- Presses a 5 mm plastic window pane against its gasket from inside a machine door, evenly enough to keep slurry out.
- Datum: upper left corner of the window opening.
- The opening is 660 mm wide with a straight top. Its left side is 1,020 mm long and its right side 967 mm; an arc of 5,700 mm radius closes it below. Corner radius 8 mm.
- The pane laps the opening by 40 mm all round.
- Twelve M6 studs come through the pane, 20 mm outside the opening and about 285 mm apart. Their nuts bear on this piece.
- It must not narrow the view. A post stands 45 mm beyond the right side.
- Inside face of the guard: water, grit, hosing down.
- Two doors per machine, mirror images: 60 a year.

Nuts alone would press the soft pane at single points and leave the gasket slack between them. One closed frame carries the force further along the edge and has no joints where it would drop.

On the brief's twelve studs alone, it wouldn't carry the force far enough. Squeezing a 2 mm sponge gasket by a quarter takes about 0.05 N/mm², or 2 N on each millimetre of this 40 mm wide frame. With I = 40 × 2³ / 12 = 26.7 mm⁴, that would bow it between studs 285 mm apart by 2 × 285⁴ / (384 × 200,000 × 26.7) = 6.4 mm, so the gasket would stay slack there and slurry would get in. The frame therefore has 24 holes, about 143 mm apart: the brief's twelve, and one midway between each two. At half the distance the bow falls to 6.4 / 2⁴ = 0.4 mm. A gasket squeezed by 1 mm at the studs pushes back harder than that: with 4 N/mm there, and about 2.8 N/mm on average. The frame then bows by 0.4 × 2.8 / 2 = 0.6 mm, which leaves 0.4 mm of squeeze midway, a fifth of the gasket's thickness. There it still presses with about 0.04 N/mm², as much as 4 m of water, so slurry stays out.

I ask the designers of the door, gasket and pane to suit. Each window needs twelve more M6 studs with nuts, and holes for them at the same points: 6 mm in the door, 6.6 mm in the gasket and 8 mm in the pane. The gasket must be closed-cell sponge EPDM, 2 mm thick.

I cut it by laser from 2 mm stainless 304, which needs no coating where it is hosed down. It stays flat, so there is nothing to fold.

The inner edge follows the opening exactly and leaves the view free. The outer edge runs 40 mm outside it, flush with the pane and 5 mm short of the post.

The 24 holes lie in the middle of that width, 20 mm from either edge, so a tightened nut doesn't tip the frame. They are 6.6 mm, which locates the frame on the studs. Turned over, it fits the mirrored door.

The part in CadQuery (millimetres):

```python
"""Inner clamp, drawn as seen from outside the right door: x to the right, y up.
The datum, the upper left corner of the opening, lies at x = 130, y = 1820."""

import math
import cadquery as cq

CLEARANCE = {4: 4.5, 5: 5.5, 6: 6.6, 8: 9, 10: 11, 12: 13.5, 16: 17.5}
DOOR_WINDOW, WINDOW_TOP, WINDOW_LOW, WINDOW_R = (130, 790), 1820, 798, 5700
PANE_LAP = 40
CLAMP_T, STUD_D = 2, 6  # a frame on flush studs holds each pane from inside; a wider pitch would let it bow off the gasket


def door_window(u, thickness, lap=0):
    """Square above; the lower edge follows one arc across the door."""
    left, right, top = u[0] - lap, u[1] + lap, WINDOW_TOP + lap

    def low(x):
        return x, WINDOW_LOW + WINDOW_R - math.sqrt((WINDOW_R + lap) ** 2 - x ** 2)

    return (
        cq.Workplane("XY")
        .moveTo(*low(left))
        .threePointArc(low((left + right) / 2), low(right))
        .lineTo(right, top)
        .lineTo(left, top)
        .close()
        .extrude(thickness)
        .edges("|Z")
        .fillet(8 + lap)
    )


# Evenly spaced round an opening, from the middle of its top.
STUD_POINTS = [
    (460, 1840), (603, 1840), (745, 1840),
    (810, 1750), (810, 1608), (810, 1465), (810, 1322), (810, 1180), (810, 1037), (810, 894),
    (718, 823), (577, 807), (435, 795), (292, 785), (150, 780),
    (110, 894), (110, 1037), (110, 1180), (110, 1322), (110, 1465), (110, 1608), (110, 1750),
    (175, 1840), (317, 1840),
]

studs = cq.Workplane("XY").pushPoints(STUD_POINTS).circle(CLEARANCE[STUD_D] / 2).extrude(CLAMP_T)

result = (
    door_window(DOOR_WINDOW, CLAMP_T, PANE_LAP)
    .cut(door_window(DOOR_WINDOW, CLAMP_T))
    .cut(studs)
)
```
